The rear sleeve of a removable hammer chuck is pulled 8 mm forward to release the chuck from its spindle. Take the front face of the fixed support plate as zero.
- The plate is a steel cup, 41.8 mm across and 10 mm deep, open rearward, with a 3.6 mm outer edge radius. The sleeve slides on it.
- An O-ring, 38 × 2.5 mm, travels in the sleeve and is its rest stop; its backing face lies 1.5 mm ahead of the plate.
- A spring, 32.4 mm inside and 36 mm outside, pushes the sleeve rearward from about 3 mm ahead. Another, 26 mm across, passes through.
- A steel ring rests with the front of its 44.7 mm flange at 21.2 mm and runs 6 mm forward inside.
- A plastic retaining ring, 46.8 × 2.5 mm, is fixed behind it, at 23.7 mm.
- The front sleeve's skirt, 47.1 mm inside, ends 3.8 mm ahead and meets this sleeve at full stroke.
- Gloved use, 250 N pulls, 0.39 J at each return. Outside limit 60 mm. Make 60,000 yearly.

Fingers need something to hold for a forward pull, so a 52 mm bead and a wide rear band enclose a hollow waist with nine ring ribs at 1.15 mm pitch. The waist is an undercut; two slides in the mould form it. The material is PA6-GF30.

Inside, everything behind the front flange widens toward the rear, so a plain core draws out. A bore, 42.4 mm at the flange, slides on the plate with 0.7 mm of play at rest and 0.9 mm at full stroke. A 45 mm bore takes the flanged ring, and its front shoulder ends the 6 mm run. Filled resin would not strip off an internal groove, so the O-ring, 43 mm outside, simply clings in the 42.4 mm bore behind a 1.6 mm flange. It sits close to the wall, which keeps the flange's lever short.

A 31.8 mm pilot on the flange centres the spring. The retaining ring is welded in: its 45.9 mm seat is 0.9 mm tight over 1.5 mm, down to a shoulder 0.3 mm wide. That is 0.45 mm a side, and still 0.42 mm at the rear end, where draft widens the seat; an ultrasonic shear joint of this diameter needs at least 0.4 mm. A 46.5 mm seat would give only 0.15 mm, which moulding tolerances can use up, leaving gaps in the weld.

CAD program (CadQuery, mm):

```python
"""Locking sleeve.

It stands along z, with z = 0 at its own front face and z rising rearward.
At rest, the front face of the support plate lies at z = 6.8.
"""

from math import radians, sqrt, tan
import cadquery as cq

OUTER_D, LENGTH = 52, 87.5
STROKE = 8  # of either sleeve: the bare neck between skirt and bead
RIM_ROUND, EDGE = 1, 0.5  # rear rim of either sleeve; small edges
DRAFT_ANGLE, BORE_DRAFT_ANGLE = 0.6, 1  # of the mouldings; inside the rear band
DRAFT, BORE_DRAFT = tan(radians(DRAFT_ANGLE)), tan(radians(BORE_DRAFT_ANGLE))
ROOT_R = 0.25
PLAY = 0.3  # on the diameter, round the retaining ring at the mouth
BODY_L = 83
COLLAR_Z = 51.5
SUPPORT_T = 1.2
COUPLING_HUB_L = 4
COUPLING_L = 8.5
COUPLING_LIP = 2  # behind its flange: keeps the balls covered when an idle blow throws the ring forward
COUPLING_RUN = 6  # the spindle's raised balls push the ring 5 forward in its sleeve as the chuck goes on
CAP_L = 12.5
RELEASE_L = 38.3
SEAM = 0.2
LOCKING_L, NECK_R, NECK_L, BEAD_W = 38, 23.4, 11, 2.5
RIBS, RIB_PITCH, RIB_H, RIB_TIP, RIB_ROOT = 9, 1.15, 0.7, 0.25, 0.1
WAIST_R, WAIST_ARC, BAND_Z, BAND_LEAD = 23.7, 15, 25, 0.8
FLANGE_R, FLANGE_T, GUIDE_R, SEAT_R, SEAT_Z = 14.5, 1.6, 21.2, 22.5, 22
PILOT_R, PILOT_L = 15.9, 2  # centres the sleeve spring on the flange
DAMPER_GAP = 1.5  # the O-ring holds the flange this far off the plate
RETAINER_R = 23.4
WELD_L, MELT = 1.5, 0.45  # the shear joint: its length, and what melts a side
BODY_X = LENGTH - BODY_L
RELEASE_X = CAP_L + SEAM
LOCKING_X = RELEASE_X + RELEASE_L + STROKE - NECK_L
SUPPORT_X = BODY_X + COLLAR_Z - SUPPORT_T
FLANGE_X = SUPPORT_X - DAMPER_GAP - FLANGE_T
COUPLING_X = LOCKING_X + SEAT_Z + COUPLING_RUN - COUPLING_HUB_L
RETAINER_X = COUPLING_X + COUPLING_L - COUPLING_LIP
WAIST_Z = (NECK_L + BEAD_W + BAND_Z - BAND_LEAD) / 2
FLANGE_Z = FLANGE_X + FLANGE_T - LOCKING_X
RETAINER_Z = RETAINER_X - LOCKING_X


def corners(section, *points):
    """The corners of a section that lie nearest to the points."""
    return [min(section.Vertices(), key=lambda v: (v.Center() - cq.Vector(x, 0, z)).Length)
            for x, z in points]


def waist(k, height=0):
    """A point of the hollow grip, k rib pitches from its middle."""
    z = k * RIB_PITCH
    return WAIST_R + WAIST_ARC - sqrt(WAIST_ARC**2 - z**2) + height, WAIST_Z + z


r, bead = OUTER_D / 2, OUTER_D / 2 - BEAD_W / 2
roots = [waist(k - RIBS / 2) for k in range(RIBS + 1)]
crests = [waist(k - (RIBS - 1) / 2, RIB_H) for k in range(RIBS)]
band_end, flange = (r - (LOCKING_L - BAND_Z) * DRAFT, LOCKING_L), FLANGE_Z - FLANGE_T
mouth, seat, weld_end = RETAINER_R + PLAY / 2, RETAINER_R - MELT, RETAINER_Z + WELD_L

outline = (
    cq.Workplane("XZ")
    .moveTo(bead, NECK_L)
    .threePointArc((r, NECK_L + BEAD_W / 2), (bead, NECK_L + BEAD_W))
    .polyline([
        *[p for rib in zip(roots, crests) for p in rib], roots[-1],
        (r - BAND_LEAD, BAND_Z - BAND_LEAD), (r, BAND_Z), band_end,
        # mouth, and seat of the retainer
        (mouth + (LOCKING_L - weld_end) * BORE_DRAFT, LOCKING_L), (mouth, weld_end + EDGE),
        (seat + WELD_L * BORE_DRAFT, weld_end), (seat, RETAINER_Z),
        # bore for the coupling ring, guide on the support plate, and flange with its pilot
        (SEAT_R + (RETAINER_Z - SEAT_Z) * BORE_DRAFT, RETAINER_Z), (SEAT_R, SEAT_Z),
        (GUIDE_R + (SEAT_Z - FLANGE_Z) * DRAFT, SEAT_Z), (GUIDE_R, FLANGE_Z), (FLANGE_R, FLANGE_Z),
        (FLANGE_R, flange - PILOT_L), (PILOT_R - ROOT_R, flange - PILOT_L), (PILOT_R, flange),
        (GUIDE_R, flange), (GUIDE_R + FLANGE_Z * DRAFT, 0),
        # neck
        (NECK_R - NECK_L * DRAFT, 0), (NECK_R, NECK_L),
    ], includeCurrent=True)
    .close()
)

section = cq.Face.makeFromWires(outline.val())
section = section.fillet2D(RIB_TIP, corners(section, *crests))
section = section.fillet2D(RIB_ROOT, corners(section, *roots))
section = section.fillet2D(RIM_ROUND, corners(section, band_end))
section = section.fillet2D(EDGE, corners(section, (NECK_R, 0), (NECK_R, NECK_L), (GUIDE_R, flange)))
section = section.fillet2D(
    ROOT_R, corners(section, (GUIDE_R, FLANGE_Z), (SEAT_R, SEAT_Z), (PILOT_R, flange)))
section = section.chamfer2D(ROOT_R, corners(section, (mouth, LOCKING_L)))

result = (
    cq.Workplane("XZ")
    .add(section.outerWire())
    .toPending()
    .revolve(360, (0, 0, 0), (0, 1, 0))
)
```
